The operator's handle on a lifting arm slides on an upright mast, which must unscrew from the arm for transport. This plate ends the level arm, a 40 mm square steel tube, and takes the mast's own plate, which is 8 mm thick. The mast is also 40 mm square and crosses the joint upright on the arm's axis, so the screws need key room on both sides of it. A push of 200 N on the handle can act 560 mm below the arm's axis. The hall is dry and dusty, and 40 are built a year.

The push gives 200 x 0.56 = 112 N m. Four M8 screws, 60 mm apart in height, share it at 112/(2 x 0.06) = 930 N each. Sideways they stand 92 mm apart, which leaves 19.5 mm between each head and the mast for a key.

The plate is threaded, so no nuts have to be held behind it. At 8 mm thick it gives M8 one full diameter of thread in steel. Each screw pulls 26 mm outside the arm's face; over a 45 mm strip that is about 50 MPa, so S355 is comfortable.

The outline of 124 x 90 mm leaves 15 to 16 mm from the hole centres to the edges. The plate is laser cut, welded to the arm's end, then drilled and tapped, so the pattern stays true to the arm.

The part in CadQuery (millimetres):

```python
"""Arm plate."""

import cadquery as cq

ARM_PLATE_SIZE, ARM_PLATE_BOLTS = (124, 90, 8), (92, 60)


def plate(width, height, thickness, radius, *holes):
    """A rounded rectangle with holes, each kind as (spacing, diameter)."""
    part = (
        cq.Workplane("XY")
        .box(width, height, thickness, centered=(True, True, False))
        .edges("|Z")
        .fillet(radius)
    )
    for (dx, dy), diameter in holes:
        part = part.faces(">Z").workplane(origin=(0, 0, thickness)).rarray(dx, dy, 2, 2).hole(diameter)
    return part


result = plate(*ARM_PLATE_SIZE, 8, (ARM_PLATE_BOLTS, 8))
```
